- Carries a vacuum ejector and an I/O module on top of a robot's elbow.
- Positions (x forward, y to the left) in mm from the elbow axis and the forearm's middle plane.
- Below: two pads, 22 long, centred at x = 5 and x = 48, from y = -15 to 9, with M5 threads at (5, -3) and (48, -3).
- Ejector: covers x = 14 to 38 and y = -37 to 3; M4 screws from above at (20, -14) and (32, -4). Its air elbow hangs over x = 2 to 12 and y = -12 to 4, 3 above the plate. With filter and silencer about 0.1 kg.
- I/O module: covers x = 22 to 134 and y = 7 to 37; M4 screws from above at (43, 22) and (124, 22). About 0.2 kg.
- The plate is fitted first, then the two units.
- Load: a hand leaning on the front end with 100 N.
- 1,000 a year.

Both units stand largely beside and ahead of the two pads, so this is a cantilever. The front end overhangs the second pad by 75 mm. With 100 N there, the 71 mm wide section at the pad's edge sees 7,500 N mm over 189 mm³, or 40 MPa, in a plate 4 mm thick.

The thickness also suits the fixings. M4 threads tapped through 4 mm of S235 have more than five turns, so the units need no nuts underneath, where the pads would leave a spanner no room at the ejector's two.

The plate is laser-cut, tapped and zinc-plated. It measures 138 x 71 mm, with two corners cut off where neither unit is screwed down. Two 5.5 mm holes take the M5 screws, which go in before the units. The rear one then lies under the ejector's air elbow, so it needs a low head, and the ejector must come off before the plate does.

The model, in OpenSCAD:

```openscad
// Valve plate.

$fn = 96;
eps = 0.01;

CLEAR_M5 = 5.5;
TAP_M4 = 4;
TOP_SCREWS = [[5, -3], [48, -3]];
VALVE_T = 4;
EJECTOR_AT = [26, -25];
EJECTOR_HOLES = [[-6, 11], [6, 21]];
MODULE_AT = [78, 22];
MODULE_HOLES = [[-35, 0], [46, 0]];
CORNER_R = 4;
CORNERS = [[66, -30], [130, 12], [130, 33], [0, 33], [0, -8], [18, -30]];

module holes(d, places) {
    for (p = places)
        translate([p[0], p[1], -eps])
            cylinder(d = d, h = VALVE_T + 2 * eps);
}

module valve_plate_blank() {
    difference() {
        linear_extrude(VALVE_T)
            hull()
                for (p = CORNERS)
                    translate(p) circle(CORNER_R);
        holes(CLEAR_M5, TOP_SCREWS);
    }
}

difference() {
    valve_plate_blank();
    // unit threads
    translate(EJECTOR_AT) holes(TAP_M4, EJECTOR_HOLES);
    translate(MODULE_AT) holes(TAP_M4, MODULE_HOLES);
}
```
